An open steel deck frame for a motion platform is an octagon, and this member closes each of its four long sides; 80 a year. From the deck's centre, five level arms 50 mm wide and 25 high end 1887.5 mm out, at 0, ±510 and ±1020 along the side, and must be joined to it with their tops flush. Thin diagonals come up under it beside the arms. At 1047 mm either way from the side's middle, its inner face meets that of the next side, which turns away by 45°. Fitters may lean or step on it with 1 kN between two arms. Measured square to the side, the deck may reach 2000 mm from its centre.

A straight edge member with five arms welded to its back needs nothing more than tube. I use S235 rectangular tube, 40 × 25 × 2, laid flat. The 25 mm height matches the arms, so top and underside run through level, and the 40 mm width gives the diagonals room to land.

A step midway between arms bends it with 1,000 × 510/4 = 127,500 N mm. The section modulus is 1,944 mm³, so it sees 66 MPa even if the arms gave no fixity.

Each end is sawn at 22.5°, half the corner's angle, so both tubes show the same cut face and the corner closes with one weld. The length on the axis is 2 × 1047 + 40 × tan 22.5° = 2111 mm. The outer face then lies 1927.5 mm from the centre.

CAD program (CadQuery, mm):

```python
"""Long rim. Its length runs along z; on the deck +x faces outward and +y up, and the origin, in the tube's middle, lies 1907.5 mm from the deck's centre."""

import math
import cadquery as cq

RIM = (40, 25, 2)
RIM_CORNER = 1047     # half the long sides, inside

width, height, wall = RIM
outer_corner = RIM_CORNER + width * math.tan(math.radians(22.5))

bore = (
    cq.Workplane("XY")
    .rect(width - 2 * wall, height - 2 * wall)
    .extrude(outer_corner + width, both=True)
)

result = (
    cq.Workplane("XZ")
    .polyline([
        (-width / 2, -RIM_CORNER),
        (width / 2, -outer_corner),
        (width / 2, outer_corner),
        (-width / 2, RIM_CORNER),
    ])
    .close()
    .extrude(height / 2, both=True)
    .cut(bore)
)
```
